A refill tank and its small pump hang inside a cabinet's frame, and this part carries both; 200 a year. Measure back from the front post's centreline and down from the frame's top. The posts are 40 wide, centred at 0 and 360, with their inner faces flush with a top rail 40 high. The rail has tapped M5 holes at 60, 180 and 300 back, 20 down, up to 1 mm out of place. A roof rail 40 wide and 60 deep runs inward from the front post. The stainless tank touches the part from 40 to 320 back and 58 to 258 down. The pump's M5 screws sit at 180 back, 283 and 373 down. Another rail crosses at 400 down. The full load is 20 kg, its centre 103 from the frame's face, and coolant may drip.

The posts and the top rail lie in one plane, so a flat plate is enough: 3 mm 304 stainless, laser cut, and welded to the tank without mixing metals.

The load tips the plate away from its three screws at the top, and the posts stop it at the bottom. I run it 380 wide, from 10 in front of the first centreline to 370 behind it, so that it bears on both posts. It reaches from 4 down to 393, just above the lower rail. The tipping moment is 196 N x 103 = 20,200 Nmm. Over the 373 between screws and lower edge, the screws see only 54 N of pull.

The upper front corner is cut away, 40 wide and 66 high, to clear the roof rail by 10. The rail's screws get 7 mm holes, to allow for the frame's error, and the pump's get 5.5.

The model, in CadQuery:

```python
"""Tank plate.

Y runs back from the cabinet's front, and Z up from the floor: the front post's
centreline is at y = 60, the frame's top at z = 2188. The face on the posts is x = 0.
"""

import cadquery as cq

CLEAR = {4: 4.5, 5: 5.5, 8: 9, 10: 11, 12: 14, 16: 18, 20: 22}
PANEL_HOLE = 7
HEIGHT = 2190
TUBE = 40
BEAM = 60
SKIN = 2
PANEL_POST_Y = 420
TOP = HEIGHT - SKIN
TANK_T = 3
TANK_SCREW_Y, REFILL_Y, REFILL_Z, REFILL_SCREWS = (120, 240, 360), 240, 1860, (-45, 45)
HALF = TUBE / 2

notch = (
    cq.Workplane("YZ")
    .center(TUBE, TOP)
    .rect(100, 2 * BEAM + 20)
    .extrude(TANK_T)
    .edges("|X")
    .fillet(6)
)

holes = (
    cq.Workplane("YZ")
    .pushPoints([(y, TOP - HALF) for y in TANK_SCREW_Y])
    .circle(PANEL_HOLE / 2)
    .pushPoints([(REFILL_Y, REFILL_Z + z) for z in REFILL_SCREWS])
    .circle(CLEAR[5] / 2)
    .extrude(TANK_T)
)

plate = (
    cq.Workplane("YZ")
    .center(TUBE + 10, REFILL_Z - 65)
    .rect(PANEL_POST_Y - TUBE, TOP - 4 - REFILL_Z + 65, centered=False)
    .extrude(TANK_T)
    .edges("|X")
    .fillet(6)
    .cut(notch)
    .cut(holes)
)

result = plate
```
